- Shields a 200 V capacitor at the flank of a small soccer robot when another robot rams it.
- Stands between a 5 mm base plate and a 4 mm deck, 54 mm apart. Both may be drilled.
- Positions are from the robot's centre: "out" along the guard's own radial line, "across" at right angles to it.
- Capacitor: up to 31 mm across and 52 high, axis 69.9 out and 1.3 across.
- Its holder is open toward the guard; the holder's walls end 78.4 out, at about 15 across on either side of the capacitor's axis.
- Two 6 mm posts stand 79 out and 21.3 across, one on each side.
- Nothing may pass a radius of 87.5.
- Load: 300 N inward at mid-height.
- Indoors, handled often.
- 32 a year.

Between the largest capacitor, which reaches 85.4 mm out, and the 87.5 limit there are 2.1 mm for both wall and air. That calls for a thin, strong wall, so I mill it from 42CrMo4, tumble it and plate it with nickel.

The wall is 1 mm at the crown. A hollow of 19.9 mm radius leaves about 0.8 to the largest capacitor. The outside runs flat from the crown to the edges while the inside stays round, so the wall thickens toward both sides.

Each edge ends in a round bead of 4.2 mm, 81.5 out and 15.7 across, which the hollow trims by 0.4. It passes the post by 1 mm and has room for an M2 thread, 7 deep at each end. Four screws share the blow: 300 / 4 = 75 N each, or 36 MPa in shear.

The section is the same over the full 54 mm, which keeps the milling simple.

CAD program (build123d, mm):

```python
"""Guard. Its origin is on top of the base plate, 72 out from the robot's centre; +x points out of the robot, +z up to the deck."""

import math
from build123d import *

def polar(r, angle, at=(0, 0)):
    return at[0] + r * math.cos(math.radians(angle)), at[1] + r * math.sin(math.radians(angle))


PITCH = {1.6: 0.35, 2: 0.4, 2.5: 0.45, 3: 0.5, 4: 0.7, 6: 1}
DRILL_POINT = 0.3  # of a 118 degree drill, in diameters
BASE_R = 87.5
POST_L = 54
FLANK_R = 72
GUARD_CROWN, GUARD_BEAD, GUARD_BEAD_R, GUARD_THREAD = 10, (81.5, 15.7), 2.1, 7
GUARD_WALL, GUARD_HOLLOW = 1, 19.9  # at its crown, and the radius of its inside
DOWN = (Align.CENTER, Align.CENTER, Align.MAX)


def bore(d, depth, lead_in=0):
    Cylinder(d / 2, depth, align=DOWN, mode=Mode.SUBTRACT)
    if lead_in:
        Cone(d / 2, d / 2 + lead_in, lead_in, align=DOWN, mode=Mode.SUBTRACT)


def drilled(d, depth):
    bore(d, depth)
    with Locations((0, 0, -depth)):
        Cone(0, d / 2, DRILL_POINT * d, align=DOWN, mode=Mode.SUBTRACT)


def tapped(d, depth):
    bore(d, depth)
    drilled(d - PITCH[d], depth + 1.5 * PITCH[d])


bead, crown = (GUARD_BEAD[0] - FLANK_R, GUARD_BEAD[1]), BASE_R - FLANK_R
shoulder = (math.sqrt(BASE_R ** 2 - (GUARD_CROWN / 2) ** 2) - FLANK_R, GUARD_CROWN / 2)
outside, inside = polar(GUARD_BEAD_R, 20, bead), polar(GUARD_BEAD_R, 200, bead)
flip = lambda p: (p[0], -p[1])
with BuildPart() as part:
    with BuildSketch():
        with BuildLine():
            ThreePointArc(flip(shoulder), (crown, 0), shoulder)
            Line(flip(inside), inside)
            for side in (tuple, flip):
                Line(side(shoulder), side(outside))
                ThreePointArc(side(outside), side(polar(GUARD_BEAD_R, 110, bead)), side(inside))
        make_face()
        with Locations((crown - GUARD_WALL - GUARD_HOLLOW, 0)):
            Circle(GUARD_HOLLOW, mode=Mode.SUBTRACT)
    extrude(amount=POST_L)
    with Locations(*[place for p in (bead, flip(bead)) for place in (Pos(*p) * Rot(180, 0, 0), Pos(*p, POST_L))]):
        tapped(2, GUARD_THREAD)

result = part.part
```
